Five of these in each power strip hold twin mains outlets in the front of a metal channel, which makes 100,000 a year. Measure from the frame's centre and the channel's front plane. Frames follow each other every 53 mm and slide in from the end. The channel's mouth is 42.4 mm high; its ribs are 38.4 mm apart, 2.15 to 3.55 mm deep; its walls are 41.4 mm apart behind them. Noses 17.9 to 19.0 mm from the middle, 5.45 to 8.85 mm deep, are there to hook over the frame and stop the walls spreading. The ribs that carry them close the space between nose and wall from 7.45 mm deep.

The outlet enters from the front. It has a flange of 50 x 35 x 1.6 mm that ends flush, and a body of 48.5 x 33.2 mm. Its four catches spring out 5.3 mm behind the front, to 17.5 mm above and below the middle. Plugs push with 100 N, pull with 50 N and drag sideways with 100 N. The row may open by 0.45 mm, and no gap may show through.

The catches set the depth: with the frame 5.2 mm deep they snap out behind it with 0.1 mm of play. The opening is 48.9 x 33.6 mm at the back, so each catch holds on 0.7 mm. In front a seat 1.6 mm deep takes the flange. It is 36 mm high, which leaves 0.5 mm above and below for a gate scar on the outlet.

I mould it in PC-ABS V0, with slides for the 1.7 mm grooves that run on the ribs. A push goes from the flange's seat into the 2 mm face over the ribs, and a pull goes through the hooks behind them. The push has only 1.03 mm of plastic to pass between the seat's corner and the groove's, which lies 0.95 mm further out and 0.4 mm deeper. With 50 N on each long side, spread over the 25 mm nearest the plug, that is 2 N/mm on a lever of 1.6 mm: 3.2 / (1.03² / 6) = 18 MPa, where PC-ABS yields at about 50 MPa. Pushed fully to one side, the frame still keeps 1.0 mm of hook on the other.

Ties 1.2 mm thick sit between the channel's noses and its walls, and hold the walls together under the sideways drag. A tongue reaches 2 mm behind the left neighbour, well over the 0.45 mm the row can open.

The part in FreeCAD (millimetres):

```python
"""Outlet frame."""

import math

import FreeCAD as App
import Part
from FreeCAD import Vector

HEIGHT = 44.4
LIP = 1
WALL = 1.5
RIB_GAP = 38.4
TIE_T = 1.2
TIE_H = 2
MODULE = 53
SEAM = 0.05
SEAM_BEVEL = 0.25
LAP, LAP_R = 2, 0.4  # a tongue behind each seam, longer than the row's end play
FACE_T, SKIRT, GROOVE, WEB, PLAY, RUN = 2, 5.2, 1.7, 1.4, 0.15, 0.25
DRAFT = 0.6
FACE_H = HEIGHT - 2 * (LIP + RUN)
NECK_H, HOOK_H, ROOM_H = RIB_GAP - 2 * RUN, HEIGHT - 2 * (WALL + RUN), 35  # over the grooves, over the hooks, between the skirts
FLANGE_W, FLANGE_H, FLANGE_T, OUTLET_PITCH = 50, 35, 1.6, 23.6
RECESS_W = 22.5
RECESS_H = 30.8
SHELL = 1.2
GATE_ROOM = 0.5
BODY_W = OUTLET_PITCH + RECESS_W + 2 * SHELL
BODY_H = RECESS_H + 2 * SHELL
X, Y, Z = Vector(1, 0, 0), Vector(0, 1, 0), Vector(0, 0, 1)


def prism(points, direction):
    """A closed outline, extruded."""
    return Part.Face(Part.makePolygon(points + points[:1])).extrude(direction)


def box(length, width, height, y, z):
    """A box centred on x = 0 and on y, standing on z."""
    return Part.makeBox(length, width, height, Vector(-length / 2, y - width / 2, z))


def edges_along(shape, axis):
    """The straight edges parallel to an axis."""
    return [
        e
        for e in shape.Edges
        if isinstance(e.Curve, (Part.Line, Part.LineSegment))
        and abs(e.tangentAt(e.FirstParameter).dot(axis)) > 0.999999
    ]


def module_block(width, lap=LAP):
    """What all modules start from: a face plate, grooves for the housing's ribs, ties for its noses, and a tongue behind the left neighbour."""
    length = width - SEAM
    top = length / 2 - SKIRT * math.tan(math.radians(DRAFT))
    block = prism(
        [
            Vector(-length / 2, -FACE_H / 2, -SKIRT),
            Vector(length / 2, -FACE_H / 2, -SKIRT),
            Vector(top, -FACE_H / 2, 0),
            Vector(-top, -FACE_H / 2, 0),
        ],
        Y * FACE_H,
    )
    seams = [e for e in edges_along(block, Y) if abs(e.CenterOfMass.z) < 0.001]
    block = block.makeChamfer(SEAM_BEVEL, seams)

    ties = []  # their bevelled ends draw the walls in as the module enters
    for side in (-1, 1):
        groove = box(width, FACE_H - NECK_H, GROOVE, side * FACE_H / 2, -FACE_T - GROOVE)
        hook = box(width, FACE_H - HOOK_H, SKIRT, side * FACE_H / 2, -FACE_T - SKIRT)
        block = block.cut(groove).cut(hook)
        outer = side * HOOK_H / 2
        middle = side * (HOOK_H - TIE_T) / 2
        inner = side * (HOOK_H / 2 - TIE_T)
        ties.append(
            prism(
                [
                    Vector(-length / 2, outer, -SKIRT),
                    Vector(length / 2, outer, -SKIRT),
                    Vector(length / 2, middle, -SKIRT),
                    Vector(length / 2 - TIE_T / 2, inner, -SKIRT),
                    Vector(-length / 2 + TIE_T / 2, inner, -SKIRT),
                    Vector(-length / 2, middle, -SKIRT),
                ],
                Z * -TIE_H,
            )
        )
    block = block.fuse(ties).removeSplitter()
    roots = [e for e in edges_along(block, X) if abs(e.CenterOfMass.z + SKIRT) < 0.001]
    block = block.makeFillet(LAP_R, roots)

    bottom = -SKIRT - RUN - WEB
    web = Part.makeBox(WEB, ROOM_H, RUN + WEB, Vector(-length / 2, -ROOM_H / 2, bottom))
    tongue = Part.makeBox(
        WEB + lap, ROOM_H, WEB, Vector(-length / 2 - lap, -ROOM_H / 2, bottom)
    )
    tip = [
        e
        for e in edges_along(tongue, Y)
        if abs(e.CenterOfMass.x + length / 2 + lap) < 0.001
    ]
    tongue = tongue.makeFillet(LAP_R, tip)
    return block.fuse(web.fuse(tongue)).removeSplitter()


def tapered_opening(width, height, radius):
    """A rounded rectangle that narrows from the skirt's edge up to the face."""
    inset = SKIRT * math.tan(math.radians(DRAFT))
    x, y = width / 2 - radius, height / 2 - radius
    across = prism(
        [
            Vector(-width / 2, -y, -SKIRT),
            Vector(width / 2, -y, -SKIRT),
            Vector(width / 2 - inset, -y, 0),
            Vector(-width / 2 + inset, -y, 0),
        ],
        Y * (2 * y),
    )
    upright = prism(
        [
            Vector(-x, -height / 2, -SKIRT),
            Vector(-x, height / 2, -SKIRT),
            Vector(-x, height / 2 - inset, 0),
            Vector(-x, -height / 2 + inset, 0),
        ],
        X * (2 * x),
    )
    corner = Part.makeCone(radius, radius - inset, SKIRT, Vector(0, 0, -SKIRT), Z, 90)
    corners = [
        corner.rotated(Vector(0, 0, 0), Z, angle).translated(Vector(cx, cy, 0))
        for cx, cy, angle in ((x, y, 0), (-x, y, 90), (-x, -y, 180), (x, -y, 270))
    ]
    return across.fuse([upright] + corners).removeSplitter()


flange = box(FLANGE_W + 2 * PLAY, FLANGE_H + 2 * GATE_ROOM, FLANGE_T, 0, -FLANGE_T)
opening = tapered_opening(BODY_W + 0.4, BODY_H + 0.4, 1)

result = module_block(MODULE).cut(flange).cut(opening).removeSplitter()
Part.show(result)
```
